- Holds the operator's gauges and three air controls on a glass manipulator.
- Mount: the front of an upright steel post, 40 wide and about 300 tall. The panel stands out to one side of it.
- Gauges: three, 50 mm across, each with a G1/8 stem at the back. Two show vacuum and belong side by side; one shows the lift pressure.
- Controls: a push button and a selector with 29 mm heads, and a stop button with a 40 mm head. Each needs a 22.5 hole and has a valve body 30 x 32 behind it, 34 deep.
- Push: up to 200 N on any control.
- 20 a year.

The valve bodies can't sit in front of the post, so the panel overlaps it by 35 mm and carries everything beside it. The nearest valve body stays 13 mm clear of the post.

The layout has three rows on 190 x 200. The two vacuum gauges share the middle row at 60 mm centres, which leaves 10 mm between their cases. The stop button and the pressure gauge are above, 66 mm up. The push button and selector are 68 mm below, well away from the stop.

A push of 200 N on the selector acts 75 mm from the post's edge: 15 N m / 533 mm3 = 28 N/mm2 in 4 mm plate. That thickness also gives the G1/8 stems four threads, so the gauges screw straight in without nuts.

S355 sheet, laser-cut, is welded to the post and painted with it.

The model, in CadQuery:

```python
"""Gauge panel. Its origin is the middle of the front face; y is up, z points back to the post, and the post's edge is at x = -60."""

import cadquery as cq

G18 = 9.73
BUTTON_HOLE = 22.5
PANEL = (190, 200, 4)
PANEL_GAUGES = ((-15, 0), (45, 0))
PANEL_SWITCHES = ((-30, -68), (15, -68), (-32, 66))  # push button, selector and stop button
LOAD_GAUGE = (45, 66)

result = (
    cq.Workplane("XY")
    .box(*PANEL, centered=(True, True, False))
    .edges("|Z")
    .fillet(6)
    .workplane(origin=(0, 0, 0))
    .pushPoints(PANEL_SWITCHES)
    .circle(BUTTON_HOLE / 2)
    .cutThruAll()
    .workplane(origin=(0, 0, 0))
    .pushPoints([*PANEL_GAUGES, LOAD_GAUGE])
    .circle(G18 / 2)
    .cutThruAll()
)
```
